The right drive wheel of a robot vacuum hangs on a sprung arm. Your part covers the wheel, holds the arm's pivot down, stops the arm at the top and anchors its spring. Datum: robot's centre on the floor, x rearward, y right, z up.

- It stands on chassis walls at z 22.5. Bosses for 2.9 mm screws: (-56.7, 114), (-41.7, 114), (30.5, 92).
- Wheel: 65 mm across, y 107 to 123, axle at x 0, z 32.5. It drops 15 mm and moves 1 mm rearward.
- Pivot pin: 4 mm, x -49.2, z 22.5, y 81 to 121. It pushes up with about 5 N.
- Arm: y 82 to 105, enters from the front, tail at x 18. Its top must stop at z 52.8, near x -5, with about 4 N.
- Spring: 5.5 mm across, pulls forward with 6.8 N on a necked 3 mm pin at (17, 82.6), z 61.6.
- Deck above: z 71.2.
- Chassis's side wall, outboard of the pivot: inner face 135.5 mm from the robot's centre at z 22.5, leaning outward above.

100,000 a year.

Four jobs in one ABS moulding save brackets and screws. The walls are 2 mm thick.

Over the wheel stands an arch with 1.5 to 2 mm of clearance; its top is at z 69, under the deck. Beside it a lower box covers the arm's tail. The underside of the box's roof is at z 52.8 and is the arm's stop. The front of the box is open for the arm, and the edges of this mouth lean 3 degrees so that the mould needs no moving core.

A half-round saddle over the pivot pin sits between two of the screws, which take its upward push directly. The corners of the saddle's plate have a radius of 5 mm, which leaves 0.5 mm between the outer front one and the chassis's side wall. With 3.5 mm that corner would touch the wall, with no gap at all. The spring's pin is pressed into a 6 mm post on the box's roof. The pull bends the post by 6.8 N × 6.8 mm, only about 2 MPa, low enough for a load that never goes away.

CAD program (build123d, mm):

```python
"""Right wheel housing."""

from math import cos, radians, sin
from build123d import *

LEFT, RIGHT = SIDES = (-1, 1)
ADD, CUT, KEEP = Mode.ADD, Mode.SUBTRACT, Mode.INTERSECT
DRAFT = 1
RIB_DRAFT = 0.6
SHUT_OFF = 3  # the lean of edges along which a mould's halves shut on each other
COVE = 1
BODY_R, HEIGHT = 149.5, 78
BIG, SMALL = (6, 2.3, 3.2), (4.6, 1.7, 2.4)
KNURL_HOLE = 0.1
WHEEL_R = 32.5
WHEEL_W = 16
TRACK = 230
CASE_Y, CASE_H, COVER_T, ARM_TILT = 86, 17, 1.8, 12
EYE_U = 46
EYE_V = 20
PIVOT_D = 4
PIVOT_L = 40
COVER_SCREWS = [(9, -16.5), (9, 16.5), (68, 0)]
STOP_L = 4
TILT_C, TILT_S = cos(radians(ARM_TILT)), sin(radians(ARM_TILT))
PIVOT_X, PIVOT_Z = -EYE_U * TILT_C - EYE_V * TILT_S, WHEEL_R + EYE_U * TILT_S - EYE_V * TILT_C
HOOK_Z = WHEEL_R + EYE_U * TILT_S + EYE_V * TILT_C
PIVOT_Y, CAP_Y = 81, 114
CAP_SPAN = (CASE_Y + CASE_H + COVER_T + 1.4, PIVOT_Y + PIVOT_L + 1.8)
HOOD_WALL, HOOD_ROOF = 2, WHEEL_R + COVER_SCREWS[1][0] * TILT_S + COVER_SCREWS[1][1] * TILT_C + SMALL[0] / 2
HOOD_SCREWS = [(PIVOT_X - 7.5, CAP_Y), (PIVOT_X + 7.5, CAP_Y), (30.5, 92)]
ANCHOR_X = 17
ANCHOR_D = 3
ANCHOR_L = 10
SPRING_Y = 82.6
GROOVE_AT = 2.2
WHEEL_SPRING_D = 5.5


def disc(d):
    with BuildSketch() as sketch:
        Circle(d / 2)
    return sketch.sketch


def panel(x0, x1, y0, y1, r=0):
    """A rectangle between those limits, with corners of radius r."""
    with BuildSketch() as sketch:
        with Locations(((x0 + x1) / 2, (y0 + y1) / 2)):
            Rectangle(abs(x1 - x0), abs(y1 - y0))
        if r:
            fillet(sketch.vertices(), r)
    return sketch.sketch


def upright(outline, z0, z1, draft=DRAFT):
    """An outline at height z0, carried up or down to z1. It leans in by the draft on its way, or out if that is negative."""
    solid = Solid.extrude(outline.face().moved(Pos(0, 0, z0)), (0, 0, z1 - z0))
    sides = [face for face in solid.faces() if abs(face.normal_at().Z) < 0.5]
    return solid.draft(sides, Plane((0, 0, z0), z_dir=(0, 0, z1 - z0)), draft) if draft else solid


def pad(outline, z0, z1, draft=DRAFT, mode=ADD):
    add(upright(outline, z0, z1, draft), mode=mode)


def pocket(outline, z0, z1, draft=DRAFT):
    pad(outline, z0, z1, draft, CUT)


def rounded(solid, z, r):
    """That solid with its edges at height z rounded; cut from a piece, it leaves a coved floor."""
    return solid.fillet(r, solid.edges().filter_by_position(Axis.Z, z - 0.01, z + 0.01))


def post(d, z0, z1, draft=RIB_DRAFT):
    """A round post from z0 to its tip at z1, where it is d across."""
    pad(disc(d), z1, z0, -draft)


def bore(d, z0, z1, draft=0):
    pocket(disc(d), z0, z1, draft)


def rod(d, start, end, mode=ADD):
    way = Vector(end) - Vector(start)
    add(Solid.make_cylinder(d / 2, way.length, Plane(start, z_dir=way)), mode=mode)


def hood_plans(side, inset=0):
    """A wheel housing seen from above: the arch over the wheel, and the low box over the arm's tail."""
    y0, y1 = TRACK / 2 - WHEEL_W / 2, TRACK / 2 + WHEEL_W / 2
    return (panel(-WHEEL_R - 4.5 + inset, WHEEL_R + 4.5 - inset, side * (y0 - 4 + inset), side * (y1 + 4 - inset), 4 - inset),
            panel(-14, 26 - inset, side * (CASE_Y - STOP_L - 3 + inset), side * (y0 + 2), 4 - inset))


def hood_mouth(side):
    """Where the arm enters the housing."""
    return panel(-WHEEL_R - 10, -9.3, side * (CASE_Y - 10), side * (TRACK / 2 - WHEEL_W / 2 - 0.3))


def housing_skin(inset=0):
    """The right housing's outer body; with an inset, the room inside it."""
    arch, box = hood_plans(RIGHT, inset)
    r = WHEEL_R + 4 - inset
    with BuildPart() as skin:
        pad(panel(-2 * r, 2 * r, arch.bounding_box().min.Y, arch.bounding_box().max.Y), PIVOT_Z, HEIGHT, RIB_DRAFT)
        with BuildSketch(Plane.XZ):
            with BuildLine():
                Polyline((r, WHEEL_R), (r + 0.5, PIVOT_Z), (-r - 0.5, PIVOT_Z), (-r, WHEEL_R))
                ThreePointArc((r, WHEEL_R), (0, WHEEL_R + r), (-r, WHEEL_R))
            make_face()
        extrude(amount=BODY_R, both=True, mode=KEEP)
        fillet([edge for edge in skin.edges() if edge.center().Z > PIVOT_Z + 1 and edge.bounding_box().size.Y < 1], 4 - inset)
        roof = HOOD_ROOF + HOOD_WALL - inset
        add(rounded(upright(box, PIVOT_Z, roof, RIB_DRAFT), roof, COVE) if inset else upright(box, PIVOT_Z, roof, RIB_DRAFT))
        if not inset:
            pocket(hood_mouth(RIGHT), PIVOT_Z, HEIGHT, -SHUT_OFF)
    return skin.part


side = RIGHT

with BuildPart() as housing:
    add(housing_skin())
    add(housing_skin(HOOD_WALL), mode=CUT)
    pad(panel(PIVOT_X - 10.8, -WHEEL_R - 3.5, *CAP_SPAN, 5), PIVOT_Z, PIVOT_Z + 2)  # its outer front corner clears the chassis's side wall by 0.5
    with BuildPart():
        rod(PIVOT_D + 4.2, (PIVOT_X, CAP_SPAN[0], PIVOT_Z), (PIVOT_X, CAP_SPAN[1] - 0.2, PIVOT_Z))
        split(bisect_by=Plane.XY.offset(PIVOT_Z))
    rod(PIVOT_D + 0.2, (PIVOT_X, PIVOT_Y, PIVOT_Z), (PIVOT_X, PIVOT_Y + PIVOT_L + 0.2, PIVOT_Z), CUT)
    pad(panel(25, 34.5, 88, 96, 1), PIVOT_Z, PIVOT_Z + 2)
    with Locations(*HOOD_SCREWS):
        bore(BIG[2], PIVOT_Z, PIVOT_Z + 2)
    with Locations((ANCHOR_X, SPRING_Y)):
        top = HOOK_Z - WHEEL_SPRING_D / 2
        post(2 * ANCHOR_D, HOOD_ROOF + 1, top)
        bore(ANCHOR_D + KNURL_HOLE, HOOK_Z + GROOVE_AT - ANCHOR_L, top)
    if side == LEFT:
        mirror(about=Plane.XZ, mode=Mode.REPLACE)

result = housing.part
```
